- Carries an incubator's chamber above its machine bay. Allow 550 N for the chamber, a spill and two 10 kg shelves, spread by a 40 mm foam board glued on top, with the chamber's steel floor glued to that.
- Datum: x from the centreline, y from the cabinet's front face, z from the ground. The foam's underside is at z = 283.8 mm.
- Supports: a front frame, rear face at y = 1.5, with screw holes at x = ±250, z = 228; two posts, 19 mm square, at (±322, 692), tops at z = 282.6.
- The frame's opening for belt service, x = ±200, ends at z = 215. Keep it clear.
- Side panels: inner faces at x = ±346.8. Their cover screws need a hold at y = 402 and 694, z = 262.
- Three 54 mm bearing housings pass at (0, 188) and (±95.3, 353). They shake and must not be touched, nor their bridge, top at z = 275.9.
- A 12.7 mm drain tube passes at (-190, 610). Pipes and wires rise behind y = 680 within x = ±300, and a lead at (-335, 70).
- Some damp. 600 a year.

The load is light for its area: 550 N on about 0.35 m² of chamber floor is 1.6 kPa. The glued foam ties the deck to the chamber's floor, and together they act as a sandwich. So 1.21 mm sheet steel is enough, laser cut, bent and powder coated against damp.

The thin sheet also keeps the underside 6.6 mm above the drive's bridge. Holes of 62 mm leave 4 mm round each bearing housing, so the drive's shaking does not pass straight into the chamber.

In front a 66 mm flange turns down behind the frame. It reaches the screws at z = 228 and stops 2.8 mm above the belt opening. Flanges of 34 mm at the sides lie against the panels and hold the cover screws.

The rear edge is cut back to y = 680 between x = ±300 for pipes and wires, which leaves an ear over each post. The front part is only 640 mm wide, so the lead at x = -335 passes beside it.

CAD program (build123d, mm):

```python
"""Deck."""

import math
from build123d import *

def facing(way, *points):
    """Places whose z axis points along way."""
    return [Location(Plane(point, z_dir=way)) for point in points]


LEFT = (-1, 0, 0)
RIGHT = (1, 0, 0)
FRONT = (0, -1, 0)
BOTH = (-1, 1)
HALF, DEPTH, BOTTOM, HEIGHT = 348, 720, 54, 1028
TOP = BOTTOM + HEIGHT
SKIN = 1.21
FRAME_T = 1.52
LINER_T = 1.21
INSIDE = HALF - SKIN
PILOT = 3.2
FLOOR = 325
FLOOR_SLAB = 40
DECK_Z = FLOOR - LINER_T - FLOOR_SLAB
DRAIN = (-190, 610)
DRAIN_D = 12.7
CENTRE_Y = 298
TRIANGLE = 110
SHAFT_ANGLES = (-90, 30, 150)
SHAFTS = [(TRIANGLE * math.cos(math.radians(a)), CENTRE_Y + TRIANGLE * math.sin(math.radians(a))) for a in SHAFT_ANGLES]
COVER_TOP, COVER_LOW = [facing(RIGHT, *[(HALF + SKIN, y, z) for y in (402, 694)]) for z in (262, 74)]
LEFT_TOP, LEFT_LOW = [facing(LEFT, *[(-HALF - SKIN, p.position.Y, p.position.Z) for p in row]) for row in (COVER_TOP, COVER_LOW)]
DECK_SCREWS = facing(FRONT, *[(x * 250, 0, 228) for x in BOTH])
SEAL_D = 62


def folded(axis, start, end, points, t, r=None):
    """Bent sheet from start to end along the axis. The points give one face; the metal lies to their left, and r is the inside radius."""
    points = [Vector(p) for p in points]
    left = [Vector(a.Y - b.Y, b.X - a.X).normalized() for a, b in zip(points, points[1:])]
    other = [p + (m + n) * t / (1 + m.dot(n)) for p, m, n in zip(points, left[:1] + left, left + left[-1:])]
    with BuildPart() as strip:
        with BuildSketch({"X": Plane.YZ.offset(start), "Y": Plane.XZ.offset(-end), "Z": Plane.XY.offset(start)}[axis]) as section:
            Polygon(*points, *other[::-1], align=None)
            for k, radius in enumerate(r if isinstance(r, list) else [r or t] * (len(points) - 2), 1):
                outer, inner = (points[k], other[k]) if left[k - 1].cross(left[k]).Z > 0 else (other[k], points[k])
                fillet(section.vertices().sort_by_distance(outer)[0], radius + t)
                fillet(section.vertices().sort_by_distance(inner)[0], radius)
        extrude(amount=end - start)
    return strip.part


def holes(places, d, reach=10):
    """In the piece that is being built: a round hole at each place."""
    with Locations(*places):
        Cylinder(d / 2, 2 * reach, mode=Mode.SUBTRACT)


def block(x, y, z, mode=Mode.ADD):
    """In the piece that is being built: a box over the three ranges."""
    with Locations((min(x), min(y), min(z))):
        Box(abs(x[1] - x[0]), abs(y[1] - y[0]), abs(z[1] - z[0]), align=Align.MIN, mode=mode)


with BuildPart() as deck:
    add(folded("Y", 392, 706, [(INSIDE, DECK_Z - 34), (INSIDE, DECK_Z), (-INSIDE, DECK_Z), (-INSIDE, DECK_Z - 34)], SKIN))
    add(folded("X", -320, 320, [(400, DECK_Z), (FRAME_T, DECK_Z), (FRAME_T, DECK_Z - 66)], SKIN))
    block((-300, 300), (680, DEPTH), (BOTTOM, TOP), Mode.SUBTRACT)  # way for tubes and wires
    holes([Pos(*shaft, DECK_Z) for shaft in SHAFTS], SEAL_D)
    holes([Pos(*DRAIN, DECK_Z)], DRAIN_D + 5)
    holes(COVER_TOP + LEFT_TOP + DECK_SCREWS, PILOT)

result = deck.part
```
